Shafts on a veneer line run in foot-mounted bearings. Each bearing needs a seat between its foot and the steelwork. Datum: the centre of the bearing's foot.

1. The foot is 184 x 54 mm and 18 thick. Two M14 x 35 bolts, at 68.5 mm each side of the centre, go in from above on 2.5 mm washers. There is no access for nuts.
2. The seat is carried in one of three ways: centred on the open end of a 50.8 mm square tube, flat on a wider steel face, or by one long edge against a post whose face is 35 mm from the centre.
3. Load: 8 kN pressing on the seat, or 2 kN pulling the bearing off it.
4. The seat raises the bearing by 16 mm.
5. Dry, dusty hall.
6. 240 a year.

With no room for nuts, the seat itself must hold the threads. After foot and washer, an M14 x 35 bolt has 14.5 mm left, so 15.88 mm plate gives it about one diameter of thread and also makes up the height asked for.

I cut it from S235, which welds to all three carriers, and tap the two holes 137 mm apart. The plate is 190 x 70 mm. The length leaves 3 mm beyond each end of the foot. The width is set by the post: half of 70 is exactly the 35 mm from its face to the bearing's centre, so the edge lands where it is welded.

A 16 mm hole in the middle lets hot air out of the square tube while the seat is welded on its end. The corners have a 5 mm radius.

The model, in CadQuery:

```python
"""Bearing pad. z = 0 is its underside; the centre of the bearing's foot rests on its top, at x = y = 0, z = 15.88."""

import cadquery as cq


def pair(dx, x=0, y=0):
    return [(x + i * dx / 2, y) for i in SIDES]


SIDES = (-1, 1)
T16 = 15.88
PILLOW_HOLES = pair(137)
BEARING_PAD = (190, 70)
thickness = T16
holes = {14: PILLOW_HOLES, 16: [(0, 0)]}
corner = 5

flat = (
    cq.Workplane("XY")
    .rect(*BEARING_PAD)
    .extrude(thickness)
    .edges("|Z")
    .fillet(corner)
)
for d, centres in holes.items():
    flat = flat.cut(
        cq.Workplane("XY").pushPoints(centres).circle(d / 2).extrude(thickness)
    )

result = flat
```
